- Needed: 300,000 a year, for the right side of a toy robot's face.
- Job: a dark raised border round a red ribbed insert, on a white barrel body. Paint isn't allowed. It takes scrapes in tumbles.
- Datum: middle of the axle; x right, y back, z up; mm.
- Body: ABS cylinder of radius 44 about x, bevelled from x 46 to its end at 48.4. The frame belongs to the front half, ahead of y −5.
- Visor: smoked polycarbonate, flush with the body and fitted before the frame. Its lower edge (x, z) slopes from (46, −1.2) to (31.3, −9.3), then runs level toward the mouth. The border hides the sloping part.
- Locating holes in the body, 2.6 across, running along y: (x 36, z −8.9) and (x 21, z −17).
- Insert (x, z): inner edge x 17, upper edge from (17, −22) to (43.5, −8.4), outer edge down to (43.5, −27.9), stepping in at (42, −27.9) and (40, −31.4). Its gate leaves a stub on the outer edge at z −24, 3 wide and up to 0.6 long, within radius 45.2.
- Battery door: all within x 35.5 (35.9 at y −5), beyond 127° from top.
- Room: radius 50, to clear a 5 mm door strip; the tyre's side starts at x 50.

Since colour can't be painted on, the border is a moulding of its own, in dark ABS. ABS bonds to the ABS body with solvent, and two 2.4 mm pegs place it while the cement sets. From x 29 outward the upper edge laps about 1 mm over the visor. Solvent crazes polycarbonate, so the cement stays 2 mm clear of that edge.

It stands 3 mm proud, at radius 47, well inside the 50 allowed. Under the belly it fades, so that its lowest edge lies about 45.5 below the axle. The inner flank slopes from x 11.7 up to the ridge at 15.4.

The sloping upper edge would run out to a feather on the barrel. It ends instead in a land of at least 0.5 mm, which fills in the mould and doesn't chip.

The underside follows the body with 0.04 mm left for cement. Round the insert there is 0.15 mm of clearance. Beside the door the frame narrows to a strip and runs back to the seam, so that the border looks continuous under the chin.

The part in CadQuery (millimetres):

```python
"""Right cheek frame."""

from math import cos, radians, sin, sqrt, tan
import cadquery as cq

WALL = 2
DRAFT = 0.6
PLAY = 0.1
GATE_W = 3
GATE_SINK = 0.6
PEG_D = 2.4
CEMENT = 0.04
BODY_R, BODY_X = 44, 48.4
EDGE_X, EDGE_R = 46, 42.4  # bevel at each end
SEAM_Y = -5
BELLY = 0.4  # flat along the bottom seam
CHEEK_R, CHEEK_LAND, CHEEK_FADE = 47, 0.8, 1.3  # they stand less proud under the belly
CHEEK_IN, CHEEK_RIDGE, CHEEK_OUT, CHEEK_FOOT = 11.6, 15.4, 45.6, 43.1
CHEEK_TOP = [(46, 0), (13, -18.3), (31, -12.4)]  # two points at the foot of the upper bevel, one on its ridge
CHEEK_TOP_LAND = 1.5  # at those two points; it leaves a land of 0.5 between them, where the barrel bulges
LOUVRE = [(17, -22), (43.5, -8.4), (43.5, -27.9), (42, -27.9), (40, -31.4), (33.3, -31.4), (31, -34.9), (23.5, -34.9), (21.5, -38.2), (17, -38.2)]
RIB_ROOT_R = 45.2
LOUVRE_GATE_Z = -24
FRAME_PEGS = [(36, -8.9), (21, -17)]
DOOR_X, DOOR_ANGLE = 35.4, 127
PLAN, FRONT, SIDE = "XY", "XZ", "YZ"  # FRONT's normal points out of the face
SLOPE = tan(radians(DRAFT))


def prism(plane, corners, start, end, draft=0, grow=0):
    """The outline, grown and extruded along the plane's normal from start to end, narrowing by draft."""
    face = cq.Workplane(plane).workplane(offset=start).polyline(corners).close()
    if grow:
        face = face.offset2D(grow, "intersection")
    return face.extrude(end - start, taper=draft)


def turned(corners):
    """A solid of revolution: corners (x, radius) about x."""
    return cq.Workplane(PLAN).polyline(corners).close().revolve(360, (0, 0, 0), (1, 0, 0))


def drum(r, half=70):
    """A cylinder on the axle, with its seam at the back."""
    return cq.Workplane(SIDE).workplane(offset=-half).circle(r).extrude(2 * half)


def on_face(x, z, r):
    return cq.Vector(x, -sqrt(r * r - z * z), z)


def barrel():
    """The right half of the body's outer shape, with room for cement."""
    x0, r0 = EDGE_X + 0.3 * CEMENT, BODY_R + CEMENT
    x1, r1 = BODY_X + CEMENT, EDGE_R + 0.55 * CEMENT
    far, floor = 50, BELLY - r0
    body = turned([(0, 0), (2 * x1 - x0, 0), (2 * x1 - x0, 2 * r1 - r0), (x0, r0), (0, r0)])
    belly = [(SEAM_Y - far, far), (SEAM_Y - far, floor + far * SLOPE), (SEAM_Y, floor),
             (SEAM_Y + far, floor + far * SLOPE), (SEAM_Y + far, far)]
    return body.intersect(prism(SIDE, belly, -55, 55))


def door_zone():
    """What the battery door takes out of the belly, right of the middle."""
    x = DOOR_X + PLAY
    plan = [(0, SEAM_Y - 40), (x, SEAM_Y - 40), (x + 45 * SLOPE, SEAM_Y), (x, SEAM_Y + 45), (0, SEAM_Y + 45)]
    # The door's front edge lies along a radius.
    y, z = -60 * sin(radians(DOOR_ANGLE)), 60 * cos(radians(DOOR_ANGLE))
    rise = PLAY / sin(radians(DOOR_ANGLE))
    sector = [(0, rise), (y, z + rise), (y, -60), (-y, -60), (-y, z + rise)]
    return prism(PLAN, plan, -50, -10, 1).intersect(prism(SIDE, sector, -50, 50))


def cheek_band():
    """The right cheek's raised border, which runs on under the belly as far as the seam."""
    land = BODY_R + CHEEK_LAND
    section = [(CHEEK_IN - 0.2, CHEEK_FOOT), (CHEEK_IN + 0.1, land), (CHEEK_RIDGE, CHEEK_R), (CHEEK_OUT, CHEEK_R), (BODY_X - 0.5, land), (BODY_X - 0.2, CHEEK_FOOT)]
    a, b, c = (on_face(*at, r) for at, r in zip(CHEEK_TOP, (BODY_R + CHEEK_TOP_LAND, BODY_R + CHEEK_TOP_LAND, CHEEK_R)))
    front = [(50, 0.4), CHEEK_TOP[0], CHEEK_TOP[1], (CHEEK_IN - 0.5, b.z - 3.2), (CHEEK_IN - 0.5, -50), (50, -50)]
    above = cq.Workplane(cq.Plane(a, normal=(b - a).cross(c - a))).rect(300, 300).extrude(200)
    return (
        turned(section)
        .intersect(drum(CHEEK_R + 0.1).translate((0, 0, CHEEK_FADE)))
        .intersect(prism(FRONT, front, -SEAM_Y, 50, DRAFT, grow=(BODY_R + SEAM_Y) * SLOPE))
        .cut(above)
    )


def louvre_zone(play=0):
    return prism(FRONT, LOUVRE, 20, 50, DRAFT, grow=play + 0.2)


def louvre_stub_room():
    """A notch for the stub that the louvre's gate leaves on its edge."""
    x = LOUVRE[1][0] + PLAY
    x0, x1 = x - 1, x + GATE_SINK + PLAY
    z0, z1 = LOUVRE_GATE_Z - GATE_W / 2 - 0.3, LOUVRE_GATE_Z + GATE_W / 2 + 0.3
    return prism(FRONT, [(x0, z0), (x1, z0), (x1, z1), (x0, z1)], 30, 45, DRAFT).intersect(drum(RIB_ROOT_R))


def face_pegs(places):
    return (
        cq.Workplane(FRONT)
        .workplane(offset=30)
        .pushPoints(places)
        .circle(PEG_D / 2)
        .extrude(20)
        .intersect(drum(BODY_R + 0.5).cut(drum(BODY_R - WALL + 0.2)))
    )


result = (
    cheek_band()
    .cut(barrel())
    .cut(door_zone())
    .cut(louvre_zone(1.5 * PLAY))
    .cut(louvre_stub_room())
    .union(face_pegs(FRAME_PEGS))
)
```
